- Carries a robot's driven wheel, so that its gearbox passes torque only.
- Datum: gearbox face, z = 0; z runs outward along the axle.
- Gearbox: 84 mm flange, pilot 49.97 mm across and 2.5 mm high, four M6 threads on a 70 mm circle.
- Chassis bracket: a plate with a 52.8 mm hole, held by the same four M6 screws.
- Shaft: turns in two 6004 bearings (20 by 42 by 12), at z = 12 to 24 and 58 to 70. A collar on the shaft lies between them.
- Seal: 25 by 42 by 7, outside the bearings.
- Wheel: hollow to 146 mm across as far as z = 82, where its web begins. Tread middle at z = 75.
- Load there, when braking: 520 N up and 200 N along the floor.
- Mopped shop floors. 40 a year.

Two bearing seats must share one axis, so the housing is turned from 6061-T6 bar and both seats are bored in one chucking. It is 80 mm long, which puts it inside the wheel with 2 mm to the web.

- **Strength:** 557 N acts 65 mm beyond the 10 mm flange, or 36 Nm. The 52 mm barrel over a 42 mm bore sees about 5 MPa.
- **Seats:** 42.01 mm. The load stands still on the outer rings, so they may slide in; shaft and bearings then go in as one unit.
- **Holding:** a lip with a 36 mm bore stops the inner bearing at z = 12. A circlip groove, 44.5 mm across and 1.85 mm wide, follows the outer one and leaves 3.75 mm of wall.
- **Seal:** the same bore runs on to the end and takes it.
- **Flange:** 84 mm across, with a 50 mm recess, 3 mm deep, for the gearbox's pilot and four 6.6 mm holes.

The part in CadQuery (millimetres):

```python
"""Bearing housing."""

import math
import cadquery as cq

HOUSING_L, HOUSING_D, FLANGE_D, FLANGE_T, BOLT_CIRCLE = 80, 52, 84, 10, 70
PILOT_D, PILOT_DEPTH, LIP_D = 50, 3, 36
BEARING_6004 = (20, 42, 12, 27)  # bore, outside, width, inner ring
BEARING_AT = (12, 58)  # from the housing's flange face
SEAT_42 = 42.01
CLIP_42 = (44.5, 1.85)  # DIN 472 groove: diameter, width
STACK_END = BEARING_AT[1] + BEARING_6004[2]


def bolt_circle():
    return [(BOLT_CIRCLE / 2 * math.cos(a), BOLT_CIRCLE / 2 * math.sin(a)) for a in (math.radians(45 + 90 * k) for k in range(4))]


def cylinder(diameter, length, z=0):
    return cq.Workplane("XY", origin=(0, 0, z)).circle(diameter / 2).extrude(length)


housing = (
    cylinder(FLANGE_D, FLANGE_T)
    .union(cylinder(HOUSING_D, HOUSING_L))
    .cut(cylinder(LIP_D, HOUSING_L))
    .cut(cylinder(PILOT_D, PILOT_DEPTH))  # centres the gearbox
    .cut(cylinder(SEAT_42, HOUSING_L - BEARING_AT[0], BEARING_AT[0]))  # for two 6004 and the seal
    .faces("<Z or >Z")
    .edges()
    .chamfer(0.8)
    .cut(cylinder(CLIP_42[0], CLIP_42[1], STACK_END + 0.1))
    .cut(cq.Workplane("XY").pushPoints(bolt_circle()).circle(3.3).extrude(FLANGE_T))
)

result = housing
```
